The turning core of a wafer lock, built into a handle; 100,000 a year.

Depths are from the outer face of its cap, on the plug's axis; mm.
- Bore Ø13, from depth 4 to 21; in front a seat Ø16.4.
- Cap: 0.4 sheet, Ø15.6, 3.6 deep, its rim crimped in by 0.35.
- Key: blade 7 x 2, 22 long; each face has a groove 1 wide and 0.6 deep, 0.8 off centre on opposite sides.
- Five wafers, 1 thick, 5 wide, 12.7 long; the first at 5.5, then every 2.5. They slide 1.25 either way from level. Each has a tab on one side, which reaches 4.8 from the axis and lies 1.3 to 2.8 from the wafer's middle along its travel; a Ø2 spring, 4.5 long, 3.65 beside the axis, pushes on it.
- Shutter under the cap: 3.25 x 8.8 x 3, sliding 2.5 across the keyway against a Ø2 spring.
- Bolt: 2 thick from depth 21.25, hole Ø11.6 with flats 9.15 apart. It is pushed backward with 300 N and must stay on for good.

Five slots, five spring pockets and a keyway would be slow to machine, so the plug is a chromed zinc die casting. The die opens along the wafers' travel, which frees the slots; a slide from the front forms the keyway and the shutter's bed.

The body is 12.8 mm in diameter, for 0.1 mm of play all round. Wafers are sprung to either side in turn, which puts the pockets on one side 5 mm apart. All on one side, at 2.5 mm, they would leave walls of 0.4 mm or less.

The keyway is 2.5 x 7.3 mm. One ward on each side runs in the key's grooves and centres it.

The head narrows from 14.8 to 14.1 mm at its back, so the cap's rim has somewhere to crimp. The tail's flats, 9 mm apart, drive the bolt. Its end is spun out to 13 mm, which holds the bolt without a screw.

CAD program (CadQuery, mm):

```python
"""Plug. z = 0 lies 4 mm behind the cap's outer face, and z points out of the lock: depth = 4 - z."""

from math import radians, tan
import cadquery as cq

draft_angle, fine_draft = 1, 0.6
slope = tan(radians(draft_angle))
face_z = 4
cap_d = 15.6
cap_t = 0.4
cap_h = 3.6
cap_r = 1.1
keyway, crimp_z, crimp_in = (2.5, 7.3), 1.2, 0.35
barrel_bore = 13
barrel_z = -17
plug_d, plug_head, tail_d, tail_flats = barrel_bore - 0.2, cap_d - 2 * cap_t, 11.4, 9
bolt_z = barrel_z - 0.25
bolt_t = 2
rivet_d, rivet_h, rivet_z = 13, 1.2, bolt_z - bolt_t  # the plug's tail, as spun over the bolt
wafer_w = 5
wafer_t = 1
wafer_throw = 1.25
wafer_play = 0.2
tab_x, tab_y = 4.8, (1.3, 2.8)
small_d = 2
small_l = 4.5
small_x = 3.65
shutter_x, shutter_w, shutter_h, shutter_travel = (-1.25, 2), 8.8, 3, 2.5
shutter_play = 0.15
shutter_z = face_z - cap_t - shutter_h - shutter_play
key_t = 2
blade_l = 22
ward_x, ward_w = 0.8, 1  # a groove in each face runs on a ward of the plug
ward_h = 0.6
ward_play = 0.1
cut_first = 5.5
cut_pitch = 2.5
code = "ABCBB"


def wafer_z(i):
    return face_z - cut_first - i * cut_pitch


pocket_floor = tab_y[0] + wafer_throw - small_l


def spring_pocket():
    """Beside each wafer slot: room for the spring and the wafer's tab."""
    depth = plug_d / 2 - pocket_floor
    grow = depth * slope
    plane = cq.Workplane("XZ", origin=(small_x, plug_d / 2, 0))
    spring = plane.circle(small_d / 2 + 0.05 + grow).extrude(depth, taper=draft_angle)
    tab = plane.rect(
        2 * (tab_x - small_x + grow) + wafer_play, wafer_t + wafer_play + 2 * grow
    ).extrude(depth, taper=draft_angle)
    return spring.union(tab)


def wafer_slot():
    """Narrowest at the middle of the plug, with draft to both sides."""
    grow = plug_head * tan(radians(fine_draft))
    w, t = wafer_w + wafer_play, wafer_t + wafer_play
    return (
        cq.Workplane("XZ", origin=(0, plug_head / 2, 0))
        .rect(w + grow, t + grow)
        .workplane(offset=plug_head / 2)
        .rect(w, t)
        .workplane(offset=plug_head / 2)
        .rect(w + grow, t + grow)
        .loft(ruled=True)
    )


def shutter_bed(grow):
    """The outline of the shutter's bed, with room for its spring."""
    x0 = shutter_x[0] - grow
    x1 = shutter_x[1] + shutter_travel + grow
    x2 = shutter_x[1] + small_l + grow
    y1 = shutter_w / 2 + shutter_play + grow
    y2 = small_d / 2 + 0.1 + grow
    return [(x0, -y1), (x1, -y1), (x1, -y2), (x2, -y2), (x2, y2), (x1, y2), (x1, y1), (x0, y1)]


def keyway_room():
    """The shutter's bed, and the keyway with a ward on each side that centres the key."""
    top, end = face_z - cap_t, face_z - blade_l - 0.3
    shrink = 2 * (shutter_z - end) * tan(radians(0.5))
    room = (
        cq.Workplane("XY", origin=(0, 0, shutter_z))
        .rect(*keyway)
        .workplane(offset=end - shutter_z)
        .rect(keyway[0] - shrink, keyway[1] - shrink)
        .loft(ruled=True)
        .faces("<Z")
        .edges("<Y or >Y")
        .chamfer(2)
    )
    half = (ward_w - ward_play) / 2
    for side in (1, -1):
        ward = (
            cq.Workplane("YZ", origin=(side * (key_t / 2 - ward_h + ward_play), -side * ward_x, 0))
            .polyline([(0, shutter_z), (-half, shutter_z - ward_w), (-half, end), (half, end), (half, shutter_z - ward_w)])
            .close()
            .extrude(side * key_t)
        )
        room = room.cut(ward)
    bed = (
        cq.Workplane("XY", origin=(0, 0, shutter_z))
        .polyline(shutter_bed(0))
        .close()
        .workplane(offset=top - shutter_z)
        .polyline(shutter_bed((top - shutter_z) * slope))
        .close()
        .loft(ruled=True)
    )
    return room.union(bed)


def cast_plug():
    top, ease = face_z - cap_t, 0.05  # ease: the draft of each shoulder
    steps = [(plug_head, top, crimp_z), (plug_head - 2 * crimp_in, face_z - cap_h, ease), (plug_d, 0, bolt_z + ease), (tail_d, bolt_z, rivet_z)]
    plug = (
        cq.Workplane("XZ")
        .polyline([(0, top), *[(d / 2, z) for d, *ends in steps for z in ends], (0, rivet_z)])
        .close()
        .revolve(360, (0, 0), (0, 1))
        .faces(">Z")
        .edges("%CIRCLE")
        .fillet(cap_r - cap_t)
    )
    flats = (  # flats that drive the bolt
        cq.Workplane("XY", origin=(0, 0, rivet_z))
        .pushPoints([(0, (tail_flats + plug_d) / 2), (0, -(tail_flats + plug_d) / 2)])
        .rect(plug_d, plug_d)
        .extrude(bolt_t)
    )
    plug = plug.cut(flats).cut(keyway_room())
    for room in (wafer_slot(), spring_pocket()):
        for i in range(len(code)):  # sprung to either side in turn
            plug = plug.cut(room.rotate((0, 0, 0), (0, 0, 1), 180 * (i % 2)).translate((0, 0, wafer_z(i))))
    return plug


rivet = (  # the tail is spun over the bolt
    cq.Workplane("XY", origin=(0, 0, rivet_z))
    .circle(rivet_d / 2)
    .extrude(-rivet_h)
    .faces("<Z")
    .edges()
    .fillet(rivet_h / 2)
)

result = cast_plug().union(rivet)
```
